- Supports one side of a robot's bending wrist. A reducer on the other side already fixes the bending axis.
- Datum: the seat face in the forearm's cheek, measured outward along the bending axis.
- The seat lies in a recess 142 across and 8 deep. Inward from it runs a bore of 120. Twelve M5 threads stand on a 132 circle.
- Bearing: 50 × 72 × 12, on the wrist's journal, from 5 to 17 mm out. Its inner ring is fixed; its outer ring must find its own place along the axis.
- A belt pulley starts 30 mm out.
- Radial load: about 350 N static, 1 kN in hard starts and stops.
- It goes on from outside, over the bearing.
- Its outer side is dry, behind a sealed cover. Its inner side faces the open gap between forearm and wrist, where dust and splashes get in; the bearing has rubber seals. 400 a year.

The reducer sets the axis, so this carrier must follow it and not fight it. Its 3 mm spigot enters the 120 mm bore with 0.15 mm of play. The wrist centres the carrier through the bearing, and then the twelve screws lock it.

It is turned from thick 6061 tube and drilled. The load is small: 1,000 N on a 72 × 12 mm seat is 1.2 MPa.

The bearing bore is 72.02 mm, open toward the wrist so that the carrier slides on over the bearing. A lip of 67 mm bore closes the outer end. The shoulder stands at 17.5 mm and the bearing ends at 17, which leaves the outer ring 0.5 mm to settle along the axis. A retaining compound, of the grade that lets go again, then holds the ring there and shuts its 0.02 mm of play to splashes.

The flange is 20 mm thick, ending 10 mm short of the pulley. Its 141 mm diameter drops freely into the recess. The screw heads reach 132 + 8.5 = 140.5 mm, so the edge's 0.5 mm chamfer leaves only their outer 0.25 mm unsupported.

The model, in CadQuery:

```python
"""Bearing carrier."""

import math
import cadquery as cq

EASY_FIT = 0.15  # of a pilot that is set true as its screws are tightened
RACE_PLAY = 0.02
RACE_FLOAT = 0.5
LEAD_IN = 0.5
PILOT = 3  # depth of a pilot
CLEARANCE = {3: 3.4, 4: 4.5, 5: 5.5, 6: 6.6, 8: 9, 10: 11, 12: 13.5, 16: 18}


def polar(radius, angle):
    return (radius * math.cos(math.radians(angle)), radius * math.sin(math.radians(angle)))


def ring(count, circle):
    """Evenly spaced spots, half a step off the x axis."""
    return [polar(circle / 2, (k + 0.5) * 360 / count) for k in range(count)]


class Race:
    """A ball bearing or a lip seal."""

    def __init__(self, bore, outside, width):
        self.bore = bore
        self.outside = outside
        self.width = width


WAVE_FLANGE = 142
WAVE_CASE_SPOTS = ring(12, 132)
FORK_BEARING = Race(50, 72, 12)
WRIST_SEAL = Race(100, 120, 12)
CARRIER_THICK = 20

pilot = (WRIST_SEAL.outside - EASY_FIT) / 2
flange = (WAVE_FLANGE - 1) / 2
seat = (FORK_BEARING.outside + RACE_PLAY) / 2
lip = (FORK_BEARING.outside - 5) / 2
shoulder = CARRIER_THICK - PILOT + RACE_FLOAT

outside = [
    (pilot - LEAD_IN, -PILOT),
    (pilot, -PILOT + LEAD_IN),
    (pilot, 0),
    (flange - LEAD_IN, 0),
    (flange, LEAD_IN),
    (flange, CARRIER_THICK - LEAD_IN),
    (flange - LEAD_IN, CARRIER_THICK),
]
bore = [
    (lip + LEAD_IN, CARRIER_THICK),
    (lip, CARRIER_THICK - LEAD_IN),
    (lip, shoulder + LEAD_IN),
    (lip + LEAD_IN, shoulder),
    (seat, shoulder),
    (seat, -PILOT + LEAD_IN),
    (seat + LEAD_IN, -PILOT),
]

result = (
    cq.Workplane("XZ")
    .polyline(outside + bore)
    .close()
    .revolve(360, (0, 0, 0), (0, 1, 0))
    .faces(">Z")
    .workplane(origin=(0, 0, CARRIER_THICK))
    .pushPoints(WAVE_CASE_SPOTS)
    .hole(CLEARANCE[5])
)
```
